A sheet box covers a belt drive on a robot's side plate, and its joint must keep out splashed slurry (IP54). Design the seal, 400 a year, for a left and a right box that mirror each other.

Datum: x from midway between the two crank axes, z from the floor. The box's 1.5 mm walls end along x −152 to 172 and z 84 to 188. Flat rims stand out from them: in front to x −166 (z 87 to 185), below to z 70 (x −149 to 169), and a tab behind to x 186 (z 112 to 138). The top has no rim.

Screws at (−159, 102), (−159, 170), (179, 125) and (12, 77) pull the box down on shim rings of 8 mm diameter, 1 mm thick. Inside, bearing flanges of 62 mm diameter sit at x ±117.5, z 140.

The shims leave a 1 mm gap, so I choose closed-cell foam 1.5 mm thick. It is squeezed by a third, enough to follow a bent edge without pushing the sheet away.

The top and most of the rear wall meet the plate only with their 1.5 mm edge. The foam therefore runs 1 mm past the outside of every wall and further in on the inside, so the edge lands on it despite folding tolerance. In front the inner border stops at x −149.5, because the bearing flange reaches −148.5. Tabs follow the three rims, and 8 mm holes let the shims through.

The foam is laser cut from self-adhesive sheet, which needs no die at 400 a year. It sticks to the side plate and stays there when the box comes off. For the mirrored side the same outline is cut with the sheet turned over.

The model, in build123d:

```python
"""Side box gasket."""

import math
from build123d import *

FOAM_T = 1.5
SHIM_D = 8
BOX_X = (-152, 172)
BOX_Z = (84, 188)
BOX_T = 1.5
BOX_RIM = 14
BOX_SCREW_AT = [(BOX_X[0] - 7, 102), (BOX_X[0] - 7, 170), (BOX_X[1] + 7, 125), (12, BOX_Z[0] - 7)]
BOX_TAB = (112, 138)  # the rear tab is short, and leaves free two screws in the side plate, at x 178, z 100 and 150


def outline(*corners):
    """A face through corners (u, v) or (u, v, radius)."""
    face = Face(Wire.make_polygon([c[:2] for c in corners]))
    for u, v, radius in (c for c in corners if len(c) == 3):
        face = face.fillet_2d(radius, [min(face.vertices(), key=lambda p: math.hypot(p.X - u, p.Y - v))])
    return face


def frame(us, vs, radius=2):
    """A rectangular face with round corners."""
    return outline((us[0], vs[0], radius), (us[1], vs[0], radius), (us[1], vs[1], radius), (us[0], vs[1], radius))


(front, rear), (low, top), bend, rim = BOX_X, BOX_Z, 2 * BOX_T, BOX_RIM
with BuildPart() as gasket:
    with BuildSketch(Plane.XZ):
        add(frame((front - 1, rear + 1), (low - 1, top + 1), 1))
        for xs, zs in (((front - rim, front + 2), (low + bend, top - bend)), ((front + bend, rear - bend), (low - rim, low + 2)), ((rear - 2, rear + rim), BOX_TAB)):
            add(frame(xs, zs, 1))
        add(frame((front + 2.5, rear - 5), (low + 4, top - 5), 3), mode=Mode.SUBTRACT)
        with Locations(*BOX_SCREW_AT):
            Circle(SHIM_D / 2, mode=Mode.SUBTRACT)
    extrude(amount=FOAM_T / 2, both=True)

result = gasket.part
```
